This part stops the crank of a toggle clamp when it closes. Datum is the crank's pivot, x along the body, y to the front. Two aluminium shells meet on the crank's mid-plane. Each has a 5.02 mm hole for your part at x 18.67, y 3.97, 12.5 mm deep from that plane. The crank is 6 mm thick, and its closed flank passes 2.3 mm from the holes' axis. Link plates, 3.1 to 5.9 mm either side of the mid-plane, come within 2.8 mm of that axis.

We need to shift the stop by at least 0.1 mm each way once the shells are shut. A 3.5 mm hole through the lower shell leads to the part's end, and an M4 set screw bears on its side 9.5 mm below the mid-plane. Closing on no workpiece, the crank presses with about 1.5 kN. Greased, 1,500 a year.

The stop has to move after the shells are closed, and a screwdriver reaches only its end, so turning it must do the adjusting. I make a 5 mm pin, 24 mm long, with a 4.6 mm neck set 0.15 mm off centre. At mid-setting the throw lies along the crank's flank, so turning moves the stop up to 0.15 mm either way. The neck stays inside the 5 mm outline, so the pin still slides into its holes.

The neck is 8 mm long for the 6 mm crank. The full-diameter ends clear the links by 0.3 mm and give the set screw a round seat. Bending at the neck is about 200 MPa, but the line contact reaches some 2,000 MPa. That calls for 100Cr6, turned, hardened to 58 HRC and ground, the ends on one centre and the neck on another. A slot 1 mm wide and 1.2 mm deep takes the screwdriver.

CAD program (build123d, mm):

```python
"""Stop post. About its middle, with the throw along x and the screwdriver's slot at the bottom."""

from build123d import *

POST_D, POST_L, POST_EDGE = 5, 24, 0.5
POST_NECK_D, POST_NECK_L, POST_THROW = 4.6, 8, 0.15  # the neck is eccentric: turning the post moves the stop by up to 0.15 either way, and takes up wear
POST_SLOT, POST_SLOT_DEPTH = 1, 1.2
UP = (Align.CENTER, Align.CENTER, Align.MIN)

with BuildPart() as post:
    Cylinder(POST_D / 2, POST_L)
    chamfer(post.edges().filter_by(GeomType.CIRCLE), POST_EDGE)
    with BuildSketch():
        Circle(POST_D)
        with Locations((POST_THROW, 0)):
            Circle(POST_NECK_D / 2, mode=Mode.SUBTRACT)
    extrude(amount=POST_NECK_L / 2, both=True, mode=Mode.SUBTRACT)
    with Locations((0, 0, -POST_L / 2)):
        Box(2 * POST_D, POST_SLOT, POST_SLOT_DEPTH, align=UP, mode=Mode.SUBTRACT)

result = post.part
```
